The skin of a robot's undulating fin is built up from one panel per bay. Datum: the line about which all the rays swing.

Two rays, 3 mm rods, stand 55 mm apart along that line. The panel covers them from 26 to 113 mm below it. In the working wave the two lean up to 26° apart, either way; the controller's limit is 35°. The next panel, or a short strip at the fin's ends, passes each ray on the opposite side, and the two must hold each other and the ray between them. The workshop cannot weld film. The servo that swings each ray gives 0.33 N m continuously, most of which should go into the water.

The fin works in fresh water. Fifteen a year go into bays that lean this way at rest; twenty bays that lean the other way should use the same flat blank.

At 26° the free edge has to span √(55² + 50.8²) = 75 mm, yet only 55 mm when the rays are in line. A film that does not stretch would hang 20 mm slack, so the panel is latex, 0.15 mm thick, laser-cut from sheet.

It is cut for rays that lean 12° apart, about half the working angle. That makes the blank a fan, about 56 mm long at the root and 62 mm at the free edge, which then stretches by 21% instead of 36% from a straight strip. An estimate of 0.07 N m for this stretch, still to be tested, leaves most of the 0.33 N m for the water.

Each end folds half round its ray and runs on to 6.5 mm past it. Cemented to the next panel before and behind the rod, it closes a sleeve, and the fin's pull loads the cement in shear, not in peel.

The part in build123d (millimetres):

```python
"""Fin panel 1. All seven bays are one blank. Two panels pass each ray on opposite sides and are cemented to each other before and behind it:
the fin is one sheet with eight closed sleeves, and its pull goes through laps of latex on latex, in shear."""

import math
from build123d import *

PITCH = 55
TWIST = 12
RAY_D = 3
FILM_T, FILM_TOP, FILM_BOTTOM = 0.15, 26, 113
LAP, LAP_Y = 6.5, FILM_T + 0.02  # a panel runs this far past its ray, cemented onto the next panel
SLEEVE_R, SLEEVE_SLOPE, SLEEVE_FOOT_R = RAY_D / 2 + 0.02 + FILM_T / 2, 55, 1  # middle of the film round a rod
BAND, CREASE_R, CREASE_PAST = 7.5, 3, 12  # a twisted bay is two flat leaves and soft creases


def half_sleeve(ray, end):
    """The folds of a film that passes a rod on its +y side, from the edge of its lap to x = end: the top and bottom of each sharp line, and its radius."""
    apex, run = SLEEVE_R / math.cos(math.radians(SLEEVE_SLOPE)), 1 / math.tan(math.radians(SLEEVE_SLOPE))
    section = [(-LAP, LAP_Y, 0), ((LAP_Y - apex) * run, LAP_Y, SLEEVE_FOOT_R), (0, apex, SLEEVE_R), (apex * run, 0, SLEEVE_FOOT_R), (end, 0, CREASE_R)]
    return [(*((ray * Pos(x, y, -depth)).position for depth in (FILM_TOP, FILM_BOTTOM)), radius) for x, y, radius in section]


def panel_folds(twist):
    """The folds of a panel, from a plumb ray at the origin to the next, which leans by twist: half a sleeve at each, and a diagonal crease between them."""
    next_ray = Pos(PITCH, 0, 0) * Rot(-twist, 0, 0) * Rot(0, 0, 180)
    high, low = Vector(BAND, 0, CREASE_PAST - FILM_TOP), (next_ray * Pos(BAND, 0, -FILM_BOTTOM - CREASE_PAST)).position
    inset = (low - high) * CREASE_PAST / (FILM_BOTTOM - FILM_TOP + 2 * CREASE_PAST)
    return half_sleeve(Pos(), BAND) + [(high + inset, low - inset, CREASE_R)] + half_sleeve(next_ray, BAND)[::-1]


def film_lie(folds):
    """The flat leaves between the folds, each as its plane and four corners, and the rounded folds, each as its axis, angle and radius."""
    planes = [Plane(a[0], x_dir=a[1] - a[0], z_dir=(a[1] - a[0]).cross(b[0] - a[0])) for a, b in zip(folds, folds[1:])]
    sides, bends = list(folds[0][:2]), []
    for (top, bottom, radius), before, after in zip(folds[1:], planes, planes[1:]):
        along = (bottom - top).normalized()
        back, on = along.cross(before.z_dir), after.z_dir.cross(along)
        half = math.radians(180 - back.get_angle(on)) / 2
        sides += [end + way * radius * math.tan(half) for way in (back, on) for end in (top, bottom)]
        bends.append((Axis(top + (back + on).normalized() * radius / math.cos(half), on.cross(back).normalized()), math.degrees(2 * half), radius))
    sides += folds[-1][:2]
    return [(plane, sides[4 * k:4 * k + 4]) for k, plane in enumerate(planes)], bends


folds = panel_folds(TWIST)

leaves, bends = film_lie(folds)
with BuildPart() as sheet:
    for (plane, corners), bend in zip(leaves, bends + [None]):
        with BuildSketch(plane):
            Polygon(*[tuple(plane.to_local_coords(corners[k]))[:2] for k in (0, 1, 3, 2)], align=None)
        extrude(amount=FILM_T / 2, both=True)
        if bend:
            edge = corners[3] - corners[2]
            with BuildSketch(Plane(corners[2], x_dir=edge, z_dir=edge.cross(plane.z_dir))):
                Rectangle(edge.length, FILM_T, align=(Align.MIN, Align.CENTER))
            revolve(axis=bend[0], revolution_arc=bend[1])

result = sheet.part
```
